Design the piece that joins a gearmotor's shaft to a bought wheel on a small indoor rover. Distances run outward from the gearbox's face.

- Shaft: 6 mm, ending at 30 mm. From 10 mm outward it has a flat, 5.5 mm over the flat. A 2.5 mm cross hole, parallel to the flat, lies at 26 mm.
- Wheel: its middle is at 60 mm. The inner side has a 14.5 mm bore, then a hexagon socket 12.3 mm across flats whose floor is at 62.5 mm. Behind the floor are 5.7 mm of nylon with a hole for an M4 screw.
- Motor screw heads stand out to 5 mm.
- Torque: 2.5 N m at stall, in both directions. The wheel also carries 51 N.
- The wheel must not work loose or slide off, and must come off for repair.
- Eight a year, used dry.

The wheel needs a hexagon and the shaft a round bore, so I start from 12 mm hexagon bar and turn the shaft end round, to 11 mm. The steel is 303 stainless, which machines easily and needs no coating.

The hub starts at 10.5 mm, just past the start of the flat, and ends on the socket's floor at 62.5 mm. That makes it 52 mm long. The reamed bore is 19.5 mm deep and takes the shaft to its end.

A 2.5 mm spring pin carries the torque: 2.5 / 0.006 = 417 N on each of two shear planes, against roughly 2 kN that each can bear. It also stops the hub from sliding off. Two M3 set screws on the flat, 4 and 10 mm in, take up the play when the drive reverses.

The outer end is tapped M4, 12 mm deep, for the screw that holds the wheel. The nylon under that screw relaxes in time, so it and the set screws get medium threadlocker, which still lets them out for repair.

The model, in OpenSCAD:

```openscad
/* Hub. From hexagon bar: a reamed bore, two set screws and a cross pin for the D shaft, a hexagon and an M4 thread for the wheel.

z = 0 is the hub's shaft end, 10.5 mm from the gearbox's face; z points outward, to the wheel. */

$fn = 96;
eps = 0.01;

TAP_DRILL = 3.3;  // M4
TAP_RUN = 3;  // drilled beyond the thread
SOCKET_FLOOR = 2.5;
MOTOR_FACE = 270;  // from the rover's centre
WHEEL_MIDDLE = 330;
SHAFT_D = 6;
SHAFT_L = 30;
HUB_START = 10.5;  // from the gearbox's face
HUB_L = WHEEL_MIDDLE + SOCKET_FLOOR - MOTOR_FACE - HUB_START;
HUB_D = 11;
HUB_ROUND = 24;
HUB_HEX = 12;
HUB_CHAMFER = 0.5;
HUB_BORE_L = SHAFT_L - HUB_START;  // the hub stops on the shaft's end
HUB_SET_SCREWS = [4, 10];
HUB_THREAD = 12;
PIN_D = 2.5;
PIN_AT = 15.5;

r = HUB_D / 2;
corner = HUB_HEX / 2 / cos(30);
c = HUB_CHAMFER;

module blank() {
    intersection() {
        cylinder(r = corner, h = HUB_L, $fn = 6);
        rotate_extrude()
            polygon([
                [0, 0], [r - c, 0], [r, c], [r, HUB_ROUND],
                [r + 2, HUB_ROUND + 2], [r + 2, HUB_L - 2], [r, HUB_L], [0, HUB_L]
            ]);
    }
}

module shaft_bore() {
    translate([0, 0, -eps]) {
        cylinder(r1 = SHAFT_D / 2 + c + eps, r2 = SHAFT_D / 2 - eps, h = c + 2 * eps);
        cylinder(d = SHAFT_D, h = HUB_BORE_L + eps);
        cylinder(r = SHAFT_D / 2 - 0.1, h = HUB_BORE_L + 0.5 + eps);
    }
}

module wheel_thread() {
    translate([0, 0, HUB_L - HUB_THREAD])
        cylinder(d = 4, h = HUB_THREAD + eps);  // M4
    translate([0, 0, HUB_L - HUB_THREAD - TAP_RUN])
        cylinder(d = TAP_DRILL, h = HUB_THREAD + TAP_RUN + eps);
}

difference() {
    blank();
    shaft_bore();
    wheel_thread();
    for (z = HUB_SET_SCREWS)
        translate([0, 0, z])
            rotate([0, 90, 0])
                cylinder(d = 3, h = HUB_D);  // M3
    translate([0, 0, PIN_AT])
        rotate([90, 0, 0])
            cylinder(d = PIN_D, h = 2 * HUB_D, center = true);
}
```
